A large HEPA panel holds two pleated packs side by side, each 1,159 x 575 x 50 mm, and needs a bar between them that supports the packs' inner edges and the middle of both face meshes. From the panel's centre, the packs' edges are 4.5 mm either side of the bar's line, the meshes' inner faces are 32.9 mm above and below, and the frame's inner walls are 583.5 mm away at each end; two ribs along each of these walls begin 579.8 mm away and come within 31.5 mm of mid-height. Liquid resin is poured into the frame's rails, 9 mm deep, and along each side of the bar, one channel after another, with that channel facing up and level, and must cover 5 mm of the pleats' edges and run round the bar's ends without a leak path; in service 250 Pa presses on the packs, which puts 0.575 x 1.159 x 250 = 167 N on the bar, in clean air of 5 to 40 °C, for 2,000 panels a year.

Each side of the bar has to be a trough for resin, and the bar must also resist bending. An I section does both: two channels back to back, extruded in aluminium 6063 with 1.5 mm walls, then sawn square.

It is 65.8 mm high, so it touches both meshes and halves their free span. The flanges are 20 mm wide and reach 10 mm from the centreline. The resin has to reach 9.5 mm, so it stays in the trough.

Under 167 N spread over its length, and taking the ends as free to tilt, the bar bends 5 x 167 x 1,159³/(384EI) = 0.5 mm with I about 93,000 mm⁴. The stress is 167 x 1,159/8 over 2,830 mm³, or 9 MPa.

It is 1,159 mm long, the same as the packs. That leaves 4 mm to the frame's inner wall at each end, where resin flows round and seals when the end rails are poured. Those two rails must come first: their resin takes in the last 5 mm of the bar and closes its troughs, which would otherwise drain through the gaps. The frame's ribs are only 0.3 mm from the bar's ends, so the saw cut is held to +0/-0.5 mm. A bar that butted against the frame would leave a dry joint there.

CAD program (OpenSCAD, mm):

```openscad
// HEPA centre bar.

$fn = 96;

MESH_T = 0.6;
FILTER = 1170;
FILTER_H = 70;
RAIL_W = 20;
RAIL_WALL = 1.5;
BAR_H = FILTER_H - 2 * (RAIL_WALL + MESH_T);  // the centre bar halves the span of pleats and meshes
PACK_GAP = 4;
PACK_L = FILTER - 2 * (RAIL_WALL + PACK_GAP);

// Two channels back to back.
module bar_section() {
    square([RAIL_WALL, BAR_H], center = true);
    for (z = [-BAR_H / 2, BAR_H / 2 - RAIL_WALL])
        translate([-RAIL_W / 2, z])
            square([RAIL_W, RAIL_WALL]);
}

module bar() {
    rotate([90, 0, 90])
        linear_extrude(height = PACK_L, center = true)
            bar_section();
}

bar();
```
